- Backs a thin wooden panel and holds the screws of a fitting, at two places in a survey boat: under the deck below the radio mast, and on top of the tunnel roof, above the echo sounder.
- Both fittings have a 58 mm square foot with four M5 screws in a 42 mm square. The screws reach 8.3 mm past the panel at the mast and 6.3 mm at the sounder.
- At the sounder, an M20 × 1.5 cable gland screws in at the centre; it is 24 mm across flats.
- Mast load: 45 N sideways, 1.04 m above the deck.
- No spanner can reach behind the deck once the boat is closed.
- Indoors, damp at times. Six a year.

Loose nuts are ruled out, since nobody can hold them, so the threads go into the plate itself. I make one plate for both places; under the mast the centre hole simply stays empty.

The mast decides the strength. 45 N at 1.04 m is 47 N m, and with the foot tipping about its edge that is about 470 N in each far screw. Threads in 6061-T6 hold that easily. A thickness of 8 mm gives the M5 screws ten turns at the mast and takes the sounder's full 6.3 mm, and the gland gets five turns of its coarser thread.

The outline repeats the 58 mm foot with 6 mm corners, so the panel is squeezed between equal areas. It is cut by laser from plate and tapped in a jig. The screws lie 29.7 mm from the centre, clear of the gland's hexagon. It is tumbled to take off the burrs, then glued in place.

The part in CadQuery (millimetres):

```python
"""Backing pad."""

import cadquery as cq

PLATE_T = 8  # aluminium backing plates
PAD = 58
PAD_R = 6
PAD_HOLES = 42
GLAND_D = 20

thickness = PLATE_T
middle = GLAND_D
holes = 5

plate = (
    cq.Workplane("XY")
    .rect(PAD, PAD)
    .extrude(thickness)
    .edges("|Z")
    .fillet(PAD_R)
    .faces(">Z")
    .workplane(origin=(0, 0, thickness))
    .hole(middle)
    .faces(">Z")
    .workplane(origin=(0, 0, thickness))
    .rarray(PAD_HOLES, PAD_HOLES, 2, 2)
    .hole(holes)
)

result = plate
```
